Cutting fluid at 50 bar has to travel from a G1/8 hose connection at the back of a milling spindle, through the middle of its release piston, to the stationary half of a rotary union. The spindle's rear face is the datum: the union half has an M8 × 1 male thread 8 mm long and seats 61 mm ahead of it, the piston slides with a 14 mm bore round the line and comes as near as 11.5 mm to the face, and the rear wall offers an M22 × 1 thread from 10 to 2.5 mm ahead of the face and a 23 mm bore from there on, its mouth chamfered by 0.4 mm. Union leakage must run back inside the piston to a drain gallery 10 to 14 mm ahead of the face, a drain fitting 21 mm tall stands outside with its nearest side 13.2 mm from the axis, the union must be replaceable from the rear, and the yearly number is 300.

Because the union has to come out from the rear, it hangs on the end of one long tube that screws into the rear wall. The tube is turned from stainless 303, which stands up to cutting fluid and cuts easily.

The front 51 mm is 12 mm across. That leaves 1 mm all round inside the piston, through which leakage runs back to the gallery. The bore is 5 mm, opened to M8 × 1 at the front for the union. There the wall is thinnest, 2 mm, and 50 bar causes only 5 × 8 / (2 × 2) = 10 MPa.

An M22 × 1 thread holds the tube. A 22.98 mm collar behind it fits the 23 mm bore with 0.02 mm play and centres the tube, since the thread has too much play to aim the union at the shaft. The 25 mm head stops against the rear face and fixes the depth. With the usual 0.4 mm chamfer at its front it would have too little to bear on: that and the one at the bore's mouth would leave a ring only (24.2 - 23.8) / 2 = 0.2 mm wide. That is 15 mm², which yields at about 15 × 240 = 3600 N, a light pull on the spanner. So the head's front chamfer is only 0.1 mm, which leaves a ring (24.8 - 23.8) / 2 = 0.5 mm wide. Its 38 mm² yield at about 38 × 240 = 9100 N, twice the 20 / (0.2 × 0.022) = 4500 N with which the thread pulls at 20 Nm, so the tube must be tightened with a torque wrench, to 20 Nm.

The head is 26 mm long, so the mouth of the G1/8 port and part of the 22 mm spanner flats stand clear of the drain fitting.

The model, in OpenSCAD:

```openscad
// Union tube. z runs to the rear from its front end, where the union seats; the spindle's rear face is at z = TUBE_HEAD.

$fn = 96;

EDGE = 0.4;  // chamfer on turned edges
FIT = 0.02;
eps = 0.01;

BODY_D = 120;
RING_L = 10;
COVER_L = 10;
FRONT_SEAT_L = 15;
HOUSING_L = 257;
REAR_SEAT_L = 18;
SENSOR_L = 80;
PLATE_L = 18;
CYLINDER_L = 49;
X_COVER = RING_L;
X_FRONT_SEAT = X_COVER + COVER_L;
X_HOUSING = X_FRONT_SEAT + FRONT_SEAT_L;
X_REAR_SEAT = X_HOUSING + HOUSING_L;
X_SENSOR = X_REAR_SEAT + REAR_SEAT_L;
X_PLATE = X_SENSOR + SENSOR_L;
X_CYLINDER = X_PLATE + PLATE_L;
X_END = X_CYLINDER + CYLINDER_L;
BAR_THREAD = 8;
X_BAR_NUT = 302;
BAR_NUT_L = 70;
UNION_THREAD_L = 8;
X_PISTON = X_BAR_NUT + BAR_NUT_L;
G18 = [9.73, 0.907, 9];
TUBE_THREAD = 22;
TUBE_THREAD_L = 10;
TUBE_THREAD_EDGE = 0.6;
TUBE_PILOT_D = 23;
TUBE_PILOT_L = 2.5;
STEM_L = 12;
UNION_HEX_L = 6;
SEAL_ROOM = 6;
X_UNION = X_PISTON + STEM_L + SEAL_ROOM + UNION_HEX_L;
TUBE_STEM_D = 12;
TUBE_HEAD = X_END - X_UNION;
TUBE_HEAD_D = 25;
TUBE_HEAD_L = 26;
TUBE_HEAD_EDGE = 0.1;  // front chamfer, small so that enough of the head bears on the rear face
TUBE_L = TUBE_HEAD + TUBE_HEAD_L;
TUBE_FLATS = [22, TUBE_L - 8, TUBE_L];

// [radius, z] up the stepped outside
outside = [
    [TUBE_STEM_D / 2 - EDGE, 0],
    [TUBE_STEM_D / 2, EDGE],
    [TUBE_STEM_D / 2, TUBE_HEAD - TUBE_THREAD_L],
    [TUBE_THREAD / 2 - TUBE_THREAD_EDGE, TUBE_HEAD - TUBE_THREAD_L],
    [TUBE_THREAD / 2, TUBE_HEAD - TUBE_THREAD_L + TUBE_THREAD_EDGE],
    [TUBE_THREAD / 2, TUBE_HEAD - TUBE_PILOT_L],
    // the pilot's chamfer runs down to the thread
    [(TUBE_PILOT_D - FIT) / 2, TUBE_HEAD - TUBE_PILOT_L + (TUBE_PILOT_D - FIT - TUBE_THREAD) / 2],
    [(TUBE_PILOT_D - FIT) / 2, TUBE_HEAD],
    [TUBE_HEAD_D / 2 - TUBE_HEAD_EDGE, TUBE_HEAD],
    [TUBE_HEAD_D / 2, TUBE_HEAD + TUBE_HEAD_EDGE],
    [TUBE_HEAD_D / 2, TUBE_L - EDGE],
    [TUBE_HEAD_D / 2 - EDGE, TUBE_L]
];

// [radius, z] down the stepped bore
inside = [
    [G18[0] / 2, TUBE_L],
    [G18[0] / 2, TUBE_L - G18[2]],
    [8.8 / 2, TUBE_L - G18[2]],
    [8.8 / 2, TUBE_L - G18[2] - 3],
    [5 / 2, TUBE_L - G18[2] - 3],
    [5 / 2, UNION_THREAD_L + 5],
    [(BAR_THREAD - 1) / 2, UNION_THREAD_L + 5],
    [(BAR_THREAD - 1) / 2, UNION_THREAD_L + 2],
    [BAR_THREAD / 2, UNION_THREAD_L + 2],
    [BAR_THREAD / 2, 0]
];

// z is the groove's middle, d its floor
module groove(z, width, d) {
    translate([d / 2, z - width / 2])
        square([BODY_D, width]);
}

module half_section() {
    difference() {
        polygon(concat(outside, inside));
        groove(TUBE_HEAD - TUBE_PILOT_L - 0.75, 1.5, TUBE_THREAD - 1.4);
    }
}

module flats(across, low, high) {
    for (angle = [0, 180])
        rotate([0, 0, angle])
            translate([-across, across / 2, low])
                cube([2 * across, across, high - low + eps]);
}

difference() {
    rotate_extrude() half_section();
    flats(TUBE_FLATS[0], TUBE_FLATS[1], TUBE_FLATS[2]);
}
```
